Forty robots are built a year, and on each the arm harness has to be plugged into a sealed M12 socket on the deck. The socket passes through a 6.35 mm base plate and a 3 mm lid, and a 3 mm locknut holds it from below; its thread is 18 mm long under a 16 mm flange. This part lies on the base plate, gives the flange and its O-ring a flat seat, and spreads the clamping of two M4 through-screws. From the socket's axis, both screws are 16 mm to the rear, one 3 mm to the right and one 59 mm to the left. The base plate's edges run 24 mm behind the axis, 11 mm to its right and at least 64.4 mm to its left. A charge gauge begins 18.5 mm ahead. It is used outdoors, and the harness gets pulled.

The socket's thread limits the thickness. Of its 18 mm, plate and lid take 9.4 and the nut 3, so 5.6 mm are left. A 3 mm sheet leaves 2.6 mm of thread beyond the nut.

The part is flat, so it is laser-cut from 6061 and needs no bending. A rectangle of 38 x 73 mm takes in the socket and both screws. The screws' centres stay at least 5 mm from the edges, and the socket's flange lies 1 mm inside the nearest one, so the O-ring has metal all round. It seals only the flange to this part. The part and the base plate are therefore each bedded on non-setting sealant, with some under the screws' heads, or rain would creep beneath them to the holes in the lid. The front edge stops 2.5 mm short of the gauge.

The holes are 12.3 mm for the socket and 4.5 mm for the screws. The corners are rounded to 4 mm.

The part in CadQuery (millimetres):

```python
"""Harness cover. The origin is the robot's middle, and the socket's axis stands at HARNESS_AT.
x runs to the rear, y to the right and z up from the base plate's top."""

import cadquery as cq

SHEET = 3.04
CLEAR = {3: 3.4, 4: 4.5, 5: 5.5, 6: 6.6}
COVER_SCREWS = [(74, -42), (74, 20)]
COVER_X, COVER_Y, HARNESS_AT, HARNESS_HOLE = (42, 80), (-47, 26), (58, 17), 12.3


def rectangle(x0, x1, y0, y1, r):
    return (
        cq.Sketch()
        .push([((x0 + x1) / 2, (y0 + y1) / 2)])
        .rect(x1 - x0, y1 - y0)
        .reset()
        .vertices()
        .fillet(r)
    )


cover = (
    cq.Workplane("XY")
    .placeSketch(rectangle(*COVER_X, *COVER_Y, 4))
    .extrude(SHEET)
)
cover = (
    cover.cut(cq.Workplane("XY").pushPoints(COVER_SCREWS).circle(CLEAR[4] / 2).extrude(SHEET))
    .cut(cq.Workplane("XY").pushPoints([HARNESS_AT]).circle(HARNESS_HOLE / 2).extrude(SHEET))
)

result = cover
```
